Each phase of a 10 kV oil-cooled transformer needs its high-voltage coil, 1,500 a year, carrying 10.5 A and losing at most 600 W when hot, with settings 2.5% and 5% above and below 10 kV at 7.963 V per turn. It is wound on a stiff paper barrier whose outside is an oblong: two half circles of 101 mm radius, their centres 86 mm apart. Taking those centres as datum, a barrier to the next phase begins 136.5 mm out on the flat sides; the yokes above and below are 410 mm apart, and at least 30 mm must stay between them and the coil.

10,000 / 7.963 gives 1,256 turns, and 5% more for the highest setting makes 1,319. Enamelled copper strip of 3.35 x 1.6 mm carries 10.5 A at 2.0 A/mm². A mean turn of 0.91 m makes 1,143 m at the middle setting, or 4.5 ohms hot, and so 500 W.

The coil is 340 mm high, which leaves 35 mm to each yoke. The turns lie in 14 layers of about 94. With their paper they build out from 101 to 133 mm radius, 3.5 mm short of the phase barrier.

A solid build of some 28 mm would trap heat, so an oil duct 4.1 mm wide runs up through it at 112 mm radius. It goes all round except for 8 mm at the front, where the strip crosses from one side to the other. Layers wound by machine over the barrier need no former of their own.

CAD program (CadQuery, mm):

```python
"""HV winding. 1319 turns of enamelled strip 3.35 x 1.6 in 14 layers; the taps, in the outer ones, leave 1193, 1225, 1256, 1288 or all in circuit.

The origin is at the coil's foot, 38 from the rear end's centre and 48 from the front one's; the front is toward -Y."""

import cadquery as cq

TANK_W = 442
PLATE = 5
WALL_Y = TANK_W / 2 - PLATE
COIL_STRAIGHT = 76
HV_H = 340
HV_IN = 101
HV_OUT = 133
BAR_BULGE = 10  # the front end's centre lies so much further from the origin than the rear one's
HV_DUCT_RADIUS = 112
HV_DUCT_SHUT = 8  # shut for that width at the front, where the strip crosses it
DUCT_W = 4.1


def oblong(radius):
    return (
        cq.Workplane("XY")
        .center(0, -BAR_BULGE / 2)
        .slot2D(COIL_STRAIGHT + BAR_BULGE + 2 * radius, 2 * radius, 90)
        .extrude(HV_H)
    )


bridge = (
    cq.Workplane("XY")
    .box(HV_DUCT_SHUT, WALL_Y, HV_H, centered=(True, False, False))
    .translate((0, -WALL_Y, 0))
)
duct = oblong(HV_DUCT_RADIUS + DUCT_W).cut(oblong(HV_DUCT_RADIUS)).cut(bridge)

result = oblong(HV_OUT).cut(oblong(HV_IN)).cut(duct)
```
